A wooden toy dinosaur walks on two legs, each carried round by a crank at the hip. Design the leg. Datum: hip axis, x to the rear, y up.

- Hip: turns freely on a 4 mm steel sleeve with 9.5 mm between its thrust faces.
- Foot: a plastic seat takes the sole 83 mm below the hip. Its pocket runs from x = -20.2 to 15.9 and takes any thickness that the hip allows. One 2.6 x 8 tapping screw comes up at x = 0 through a 1.6 mm floor.
- Link on the inner face: a 3.4 mm peg, 3 mm long, at (-14, -28), and a 2.6 mm tapping screw at (-7.5, -35.5) that reaches 6.9 mm in.
- Load: 2 N in walking; up to 17 N in any direction at the sole when a child holds the toy.
- It should look like a tyrannosaurus's leg and be kind to hands.
- 40,000 a year, used indoors.

The sleeve sets the thickness: a 9 mm board leaves 0.5 mm of end play, and a 4.2 mm hole turns freely on 4 mm. I take poplar, which is about as light as spruce, and rout the leg with the grain along the shin, so that the narrow part doesn't split across.

The shin is about 17 mm wide. A 17 N push sideways on the sole, 28 mm below the shin's top, gives 17 × 28 / 230 = 2 MPa there, so looks can decide the rest of the outline: a full thigh, a bent hock and a flat sole 35.5 mm long that drops into the pocket.

The peg's hole is 3.5 mm and the link screw's pilot 1.8 mm. Both go right through, so the router makes them in the same set-up and one piece serves either side. Only the foot screw's pilot needs a jig. It is drilled 13 mm up from the sole and runs out at the instep. All outline edges are rounded to 1 mm.

The model, in CadQuery:

```python
"""Leg."""

import cadquery as cq

BOARD = 9
EDGE_R = 1
FIX_PILOT = 1.8
PIVOT_HOLE = 4.2
PEG_HOLE = 3.5
SOLE_Y = -83
LEG_OUTLINE = [(-20, SOLE_Y, 1.5), (15.5, SOLE_Y, 1.2), (22.8, -55, 6), (15.7, -29, 10), (33, 0, 15), (27, 17, 17), (9, 22.3, 30), (-5.5, 19.5, 11), (-16, -2, 80),
               (-22.5, -27, 8), (5.2, -55, 12), (1, -75, 8), (-19, -78, 2.5)]
KNEE_PEG, KNEE_SCREW = (-14, -28), (-7.5, -35.5)
ANKLE_X = 0  # the foot's pilot runs out at the instep; its screw ends 3 short of there


def profile(corners):
    """A polygon with each corner rounded to its own radius."""
    points = [(x, y) for x, y, _ in corners]
    sketch = cq.Sketch().polygon(points + points[:1])
    for x, y, radius in sorted(corners, key=lambda c: c[2]):
        sketch = sketch.reset().vertices(cq.selectors.NearestToPointSelector((x, y, 0))).fillet(radius)
    return sketch.reset()


LEG_HOLES = [(0, 0, PIVOT_HOLE), (*KNEE_PEG, PEG_HOLE), (*KNEE_SCREW, FIX_PILOT)]

leg = (
    cq.Workplane("XY")
    .placeSketch(profile(LEG_OUTLINE))
    .extrude(BOARD / 2, both=True)
    .faces("|Z")
    .edges()
    .fillet(EDGE_R)
)
for x, y, d in LEG_HOLES:
    leg = leg.cut(cq.Workplane("XY").center(x, y).circle(d / 2).extrude(BOARD, both=True))

ankle_pilot = cq.Workplane("XZ", origin=(ANKLE_X, SOLE_Y, 0)).circle(FIX_PILOT / 2).extrude(-13)

result = leg.cut(ankle_pilot)
```
